A robot's camera head rides on a folding neck in two halves, and this half holds the pivot. Taking the pivot axis and the boom's mid-plane as datum, it turns by 165° on a 3 mm pin in two flanged bearings, whose plates have their inner faces 25.5 mm to the left and 19.5 mm to the right, with 0.9 mm flanges inside them. A worm wheel with an 11 mm hexagonal bore, 9.1 mm long, must turn with it, its 7 mm of teeth centred 19.5 mm to the left; a ring magnet of 12 × 8 × 3 mm goes at the right end. The other half enters from 52 to 72 mm out with a tongue of 10.6 × 5.6 mm, centred 8 mm below the axis, and the head's axis is 119 mm out. If the head is held fast, the drive puts 1.8 N m into the pivot. Head cables run along the neck. Five a year.

Weight at the end of a long boom costs reach, so I want a light truss with its pivot grown on. Laser-sintered PA12 makes that in one piece; only the pin's hole is reamed, from both ends.

The pivot is a barrel 13 mm across. Small nubs at its ends touch the bearings' inner rings only. Its left end is a hexagon, 10.8 mm across flats, so the wheel drives by shape and not by glue. The right end steps down to 7.8 mm for the magnet.

The arm is a hollow bar, 14 × 9 mm with 1.6 mm walls, opened into triangles on all four sides. Near the pivot the four corners carry the moment: 1550 N mm / 7.3 mm on two corners of 3.5 mm² is about 30 MPa, under the roughly 48 MPa that the nylon bears.

The last 20 mm is a socket for the tongue, with 0.1 mm of play and six small screws. A clip holds the cables.

The model, in CadQuery:

```python
"""Lower neck."""

import math
import cadquery as cq

NECK_POSE = 14  # neck above the boom's line
ANGLE_RING = (12, 8, 3)
TIP_Y = 25.5
WHEEL_AT = -19.5
WHEEL_W = 7
BARREL_R = 6.5
UPPER_CHEEK_Y = 19.5
WORM_TEETH = 26
WHEEL_HEX = 11
PIVOT_D, PIVOT_BEARING = 3, (8, 4, 9.5, 0.9)  # F693: outside, width, flange, its thickness
PRESS = 0.05
BAR_Y = 7
BAR_Z = (-12.5, -3.5)
BAR_WALL = 1.6
SPLICE_X = (52, 72)
SPLICE_SCREW_X = (58, 65)
HARNESS_CLIP = (7.4, 3.2)
NECK_CLIP_X = (48, 112)
BEARING_LIP = PIVOT_BEARING[3]
RING_AT = BEARING_LIP + 0.4


def about(middle, half):
    return middle - half, middle + half


def block(x, y, z):
    size = (x[1] - x[0], y[1] - y[0], z[1] - z[0])
    return cq.Workplane("XY").box(*size, centered=False).translate((x[0], y[0], z[0]))


def rod(radius, low, high):
    """A cylinder on the pivot's axis, along y."""
    return cq.Workplane("XZ", origin=(0, high, 0)).circle(radius).extrude(high - low)


def clip(x, wide, high):
    """An open loop under the bar, that leads are pressed into."""
    z = BAR_Z[0]
    loop = block(about(x, 2), about(0, wide / 2 + 1.3), (z - high - 1.3, z + 0.5)).edges("|X").fillet(1.2)
    inside = block(about(x, 2), about(0, wide / 2), (z - high, z)).edges("|X").fillet(1.5)
    gap = block(about(x, 2), about(0, 1.1), (z - high - 2, z - high + 1))
    return loop.cut(inside).cut(gap)


def barrel(low, high):
    """A pivot barrel along y, with a nub at each end that bears on an inner ring only."""
    wheel_end = WHEEL_AT + WHEEL_W / 2
    ring_end = UPPER_CHEEK_Y - RING_AT - ANGLE_RING[2]
    # The hexagon, on the barrel's end, that carries a worm wheel.
    wheel_seat = (
        cq.Workplane("XZ", origin=(0, wheel_end, 0))
        .transformed(rotate=(0, 0, -90 - NECK_POSE + 180 / WORM_TEETH))
        .polygon(6, 2 * (WHEEL_HEX - 0.2) / math.sqrt(3))
        .extrude(wheel_end - (low + 0.4))
    )
    # The other end is stepped down for the joint's magnet.
    ring_seat = rod(ANGLE_RING[1] / 2 - 0.1, ring_end, high - 0.4)
    return rod(BARREL_R, wheel_end, ring_end).union(wheel_seat).union(ring_seat).union(rod(2.3, low, high))


def lattice(bar, x, bays):
    """Hollows the neck's bar over x and opens it into a truss."""
    step, middle = (x[1] - x[0]) / (bays + 1), sum(BAR_Z) / 2
    bar = bar.cut(block(x, about(0, BAR_Y - BAR_WALL), (BAR_Z[0] + BAR_WALL, BAR_Z[1] - BAR_WALL)))
    for k in range(bays):
        u, way = x[0] + step * (k + 1), (-1) ** k

        def bay(v, half):
            return [(u - step + 1.6, v - way * half), (u + step - 1.6, v - way * half), (u, v + way * half)]

        bar = bar.cut(
            cq.Workplane("XY", origin=(0, 0, BAR_Z[0]))
            .polyline(bay(0, BAR_Y - BAR_WALL - 0.4))
            .close()
            .extrude(BAR_Z[1] - BAR_Z[0])
        )
        bar = bar.cut(
            cq.Workplane("XZ")
            .polyline(bay(middle, (BAR_Z[1] - BAR_Z[0]) / 2 - BAR_WALL - 0.2))
            .close()
            .extrude(BAR_Y, both=True)
        )
    return bar


neck = (
    cq.Workplane("XZ")
    .polyline([(-5, 0), (-5, BAR_Z[0]), (SPLICE_X[1], BAR_Z[0]), (SPLICE_X[1], BAR_Z[1]), (10, BAR_Z[1]), (4, 3)])
    .close()
    .extrude(BAR_Y, both=True)
)
neck = neck.edges(cq.selectors.NearestToPointSelector((-5, 0, BAR_Z[0]))).fillet(6)
neck = neck.edges(cq.selectors.NearestToPointSelector((10, 0, BAR_Z[1]))).fillet(4)
neck = neck.union(barrel(BEARING_LIP - TIP_Y, UPPER_CHEEK_Y - BEARING_LIP))
neck = lattice(neck, (12, SPLICE_X[0] - 2), 5)
neck = neck.union(clip(NECK_CLIP_X[0], *HARNESS_CLIP))

# The splice's socket, with 0.1 of play.
neck = neck.cut(
    block(
        (SPLICE_X[0] - 0.1, SPLICE_X[1]),
        about(0, BAR_Y - BAR_WALL),
        (BAR_Z[0] + BAR_WALL, BAR_Z[1] - BAR_WALL),
    )
)
neck = neck.cut(rod((PIVOT_D - PRESS) / 2, -TIP_Y, TIP_Y))

# The splice's screws: through the top wall and both side walls.
neck = neck.cut(
    cq.Workplane("XY", origin=(0, 0, BAR_Z[1]))
    .pushPoints([(x + 3.5, 0) for x in SPLICE_SCREW_X])
    .circle(2.5 / 2)
    .extrude(-BAR_WALL)
)
neck = neck.cut(
    cq.Workplane("XZ")
    .pushPoints([(x, sum(BAR_Z) / 2) for x in SPLICE_SCREW_X])
    .circle(2.5 / 2)
    .extrude(BAR_Y, both=True)
)

result = neck
```
